Front wall for a battery tug, five a year. It closes the frame between the side walls and takes the bumps.

Measure x forward from the front ends of the side walls, and heights from the ground. The side walls are 12 mm thick, with inner faces 638 mm either side of the middle. The floor's underside is at 40 mm and the top ledge at 592 mm; both will be cut to your plan shape and welded in.

A safety scanner stands on the middle line with its front at x = 313. Its head, 94 mm wide, looks out between 250 and 317 mm high. Charging air enters at both sides of the nose through at least 250 cm² each. A removable hood will cover the lower part and needs six M8 fixings.

The tug turns on the spot about a point 1,715 mm behind x = 0. Nothing on this wall may swing wider than 2,100 mm.

A square nose just ahead of the scanner would have its corners at √(2,045² + 650²) = 2,146 mm, which is too wide. I cut them off with cheeks at 46 degrees to the tug's length, and the widest point drops to about 2,070 mm.

One strip of 10 mm S235, laser-cut and folded twice on a 12 mm inside radius, makes front and cheeks without a weld at the corners. It runs from 40 to 592 mm high, flush with floor and ledge. Its rear ends overlap the side walls' edges, which leaves a seam to weld.

- The scanner looks through a 260 x 215 mm opening, centred 268 mm up.
- Each cheek has a 290 x 130 mm air opening, about 375 cm².
- Six M8 threads for the hood are tapped in the plate, which is thick enough to do without nuts.
- The rear ends have two shallow notches each.
- Free edges are broken 0.5 mm; at the rear ends and their notches only the outer edges are, and the inner ones stay square.

The part in CadQuery (millimetres):

```python
"""Nose wall. The origin is on the ground in the middle, 1,630 mm behind the front ends of the side walls; x is forward, y to the left and z up."""

import math
import cadquery as cq

RIGHT, LEFT = SIDES = (-1, 1)
EDGE_BREAK = 0.5  # ground off the cut edges that a hand meets
SHOULDER = 1630
NOSE = 1960
HALF, SKIRT, TOP = 650, 40, 600
WALL = 12
INNER = HALF - WALL
NOSE_T, NOSE_R, NOSE_ANGLE, NOSE_LAP = 10, 12, 46, 2
HOOD_SCREWS_FRONT = [(-180, 455), (180, 455)]
HOOD_SCREWS_CHEEK = [(45, 135), (45, 440)]  # along the cheek from the shoulder, height
VENT_AT = (230, 135)
VENT_WINDOW = (290, 130)  # in the wall behind the vents
SEAM_SLOTS, SEAM_W = [(SKIRT, 85), (185, 330)], 12
WINDOW = (260, 215)
WINDOW_R = 15
NOSE_WINDOW = (0, 268)
COVER_T = 5
SEAL_GAP = 3
RIM = TOP - COVER_T - SEAL_GAP


def both(points):
    """A half outline on either side and its mirror image."""
    return [*points, *[(x, -y) for x, y in reversed(points) if y]]


NOSE_IN = NOSE - NOSE_T
CHEEK = cq.Vector(math.cos(math.radians(NOSE_ANGLE)), math.sin(math.radians(NOSE_ANGLE)), 0)
FRONT_HALF = INNER + NOSE_LAP - (NOSE_IN - SHOULDER) * CHEEK.y / CHEEK.x
NOSE_LINE = both([(SHOULDER, -INNER - NOSE_LAP), (NOSE_IN, -FRONT_HALF)])  # the nose wall's inner face
NOSE_PATH = both([
    (SHOULDER + NOSE_T * CHEEK.y, -INNER - NOSE_LAP - NOSE_T * CHEEK.x),
    (NOSE, -FRONT_HALF - NOSE_T * math.tan(math.radians((90 - NOSE_ANGLE) / 2))),
])  # its outer face


def on_cheek(s, along, z):
    """A plane on a cheek of the nose, measured from the shoulder and from the wall's inner face; its z points outward."""
    way, normal = cq.Vector(CHEEK.x, -s * CHEEK.y, 0), cq.Vector(CHEEK.y, s * CHEEK.x, 0)
    return cq.Plane(cq.Vector(SHOULDER, s * (INNER + NOSE_LAP), z) + way * along, way, normal)


def on_front(y, z):
    return cq.Plane((NOSE_IN, y, z), (0, 1, 0), (1, 0, 0))


def window(plane, size):
    """The cutter for a window with rounded corners."""
    outline = cq.Sketch().rect(*size).vertices().fillet(WINDOW_R)
    return cq.Workplane(plane).placeSketch(outline).extrude(NOSE_T)


def to_break(edge):
    """Whether an edge outlines a broad face or an opening in it."""
    center = edge.Center()
    at = on_cheek(LEFT if center.y > 0 else RIGHT, 0, 0).toLocalCoords(center)
    if at.x < SEAM_W + EDGE_BREAK and abs(at.z) < EDGE_BREAK:
        return False  # these lie in the welds to the side walls, or inside at the notches
    return round(edge.Length(), 3) not in (NOSE_T, RIM - SKIRT)  # across the sheet, or along a fold


wall = (
    cq.Workplane("XY", origin=(0, 0, SKIRT))
    .polyline([*NOSE_PATH, *NOSE_LINE[::-1]])
    .close()
    .extrude(RIM - SKIRT)
)
wall = wall.edges("|Z").edges(">>X[-2]").fillet(NOSE_R)
wall = wall.edges("|Z").edges(">>X").fillet(NOSE_R + NOSE_T)

wall = wall.cut(window(on_front(*NOSE_WINDOW), WINDOW))
for s in SIDES:
    wall = wall.cut(window(on_cheek(s, *VENT_AT), VENT_WINDOW))
    for low, high in SEAM_SLOTS:
        wall = wall.cut(cq.Workplane(on_cheek(s, 0, (low + high) / 2)).box(2 * SEAM_W, high - low, 3 * NOSE_T))

wall = wall.edges().filter(to_break).chamfer(EDGE_BREAK)

hood_screws = [
    *[on_front(y, z) for y, z in HOOD_SCREWS_FRONT],
    *[on_cheek(s, a, z) for s in SIDES for a, z in HOOD_SCREWS_CHEEK],
]
for plane in hood_screws:
    wall = wall.cut(cq.Workplane(plane).circle(4).extrude(1.5 * NOSE_T, both=True))

result = wall
```
